Battery and circuit board share a cramped dry chamber with a hot motor in a pool robot. Design what holds them.

All positions are from the motor's axis, x forward, heights above a steel base plate, in mm.

- Motor: 35.8 across, 50 high, up to 75 °C.
- Battery: lithium-ion, 37 x 37 x 68, upright edges rounded to a radius of 9, 190 g, upright at x = 39.5 on a foam pad. It is held down from above by others, and should be shielded from the motor.
- Trim weight: 25 across, at x = -38.
- Board: underside at 69, 2.9 mm screws at (-36, ±20) and (10, ±25).
- Fixing: 2.9 mm screws at (-16, ±46) and (34, ±31), through clearance holes in the plate into the plastic base under it.
- The carton may be dropped from 0.8 m.
- Material next to the cells must not feed a fire.

Heat and lithium cells settle the material: glass-filled PBT in a V0 flame-retardant grade, which stays stiff at 75 °C. Injection moulding makes floor, battery pocket and board posts in one piece.

The floor is 2.5 mm thick, with openings for motor and weight, 0.3 mm clear all round, so both stand directly on the steel.

A pocket wall rises round the battery's foot. Next to the motor it is as high as the motor, 50 mm, and shields the cells along the motor's whole length. From there it slopes down at 40 degrees toward the front, where only the foot needs holding.

Four posts lift the board to 69 mm, above motor and battery wall. Each is 8.2 mm across at the top and hollowed from below to within 10 mm of its end. That keeps the walls thin enough to mould without sinks and leaves solid plastic for the screw. The posts are slender, so the drop test should watch them.

CAD program (FreeCAD, mm):

```python
"""Carrier. Holds pack and board on the steel motor plate, whose top is at z = 187."""

import math
import FreeCAD as App
import Part
from FreeCAD import Vector

DRAFT = 1
RIB_DRAFT = 0.6
PLAY = 0.3  # round motor and weight
PILOT_D = 2.3
CLEAR_D = 3.3
LUG = 2.5
BASE_Z = 184
MOTOR_D = 35.8
MOTOR_L = 50
MOTOR_PLATE_T = 3
MOTOR_Z = CARRIER_Z = BASE_Z + MOTOR_PLATE_T
CARRIER_SCREWS = [(x, s * y) for x, y in ((-16, 46), (34, 31)) for s in (-1, 1)]
CARRIER = [(-55, -12), (-23, -53), (-9, -53), (41, -36), (41, 36), (-9, 53), (-23, 53), (-55, 12)]
WEIGHT = (25, 55)
WEIGHT_X = -38
PACK = (37, 37, 68)
PACK_X = 39.5
BOARD_Z = 256
BOARD_SCREWS = [(-36, -20), (-36, 20), (10, -25), (10, 25)]


def tan(angle):
    return math.tan(math.radians(angle))


def outline(points, z, inset, radius):
    """A closed convex outline at z through corners (x, y), listed anticlockwise and moved inward by inset."""
    r = radius - inset
    bends = []
    for before, here, after in zip(points[-1:] + points[:-1], points, points[1:] + points[:1]):
        at = Vector(*here, z)
        come = (at - Vector(*before, z)).normalize()
        go = (Vector(*after, z) - at).normalize()
        turn = come.getAngle(go)
        left = Vector(-come.y - go.y, come.x + go.x, 0).normalize()
        at = at + left * (inset / math.cos(turn / 2))
        reach, rise = r * math.tan(turn / 2), r / math.cos(turn / 2) - r
        bends.append((at - come * reach, at + left * rise, at + go * reach))
    edges = []
    for (start, middle, end), following in zip(bends, bends[1:] + bends[:1]):
        edges.append(Part.Arc(start, middle, end).toShape())
        edges.append(Part.LineSegment(end, following[0]).toShape())
    return Part.Wire(edges)


def oblong(length, width, x=0.0, y=0.0):
    return [(x + i * length / 2, y + j * width / 2) for i, j in ((-1, -1), (1, -1), (1, 1), (-1, 1))]


def block(points, z0, z1, draft=DRAFT, inset=0.0, radius=0.0):
    """The outline at z0, drawn up to z1; it narrows on the way by the draft."""
    ends = ((z0, inset), (z1, inset + (z1 - z0) * tan(draft)))
    return Part.makeLoft([outline(points, z, k, radius) for z, k in ends], True, True)


def peg(x, y, z0, z1, d, draft=RIB_DRAFT):
    """A cone that has the diameter d at z0 and narrows by the draft."""
    length = abs(z1 - z0)
    return Part.makeCone(d / 2, d / 2 - length * tan(draft), length, Vector(x, y, z0), Vector(0, 0, z1 - z0))


def boss(x, y, end, root, d):
    """A boss of the diameter d at its free end."""
    return peg(x, y, end, root, d, -RIB_DRAFT)


def under_slope(x, z, angle):
    """All that lies under a plane through (x, 0, z) that falls toward +x."""
    space = Part.makeBox(800, 800, 400, Vector(-400, -400, -400))
    space.Placement = App.Placement(Vector(x, 0, z), App.Rotation(Vector(0, 1, 0), angle))
    return space


pocket, floor, top = oblong(*PACK[:2], PACK_X), CARRIER_Z + LUG, MOTOR_Z + MOTOR_L

carrier = block(CARRIER, CARRIER_Z, floor, radius=5)
holder = block(pocket, CARRIER_Z, top, RIB_DRAFT, -2.5, 9).common(under_slope(PACK_X - PACK[0] / 2 + 5, top, 40))
bosses = [boss(x, y, BOARD_Z, floor - 1, 8.2) for x, y in BOARD_SCREWS]
carrier = carrier.multiFuse([holder] + bosses).removeSplitter()
carrier = carrier.cut(block(pocket, CARRIER_Z - 1, top + 1, -RIB_DRAFT, -0.2, 9))
for x, y in BOARD_SCREWS:
    carrier = carrier.cut(peg(x, y, CARRIER_Z - 0.1, BOARD_Z - 10, 6))
    carrier = carrier.cut(peg(x, y, BOARD_Z + 0.1, BOARD_Z - 11, PILOT_D))

holes = [(0, 0, MOTOR_D / 2 + PLAY), (WEIGHT_X, 0, WEIGHT[0] / 2 + PLAY)]
holes += [(x, y, CLEAR_D / 2) for x, y in CARRIER_SCREWS]
for x, y, r in holes:
    carrier = carrier.cut(Part.makeCylinder(r, LUG, Vector(x, y, CARRIER_Z)))

result = carrier.removeSplitter()
Part.show(result)
```
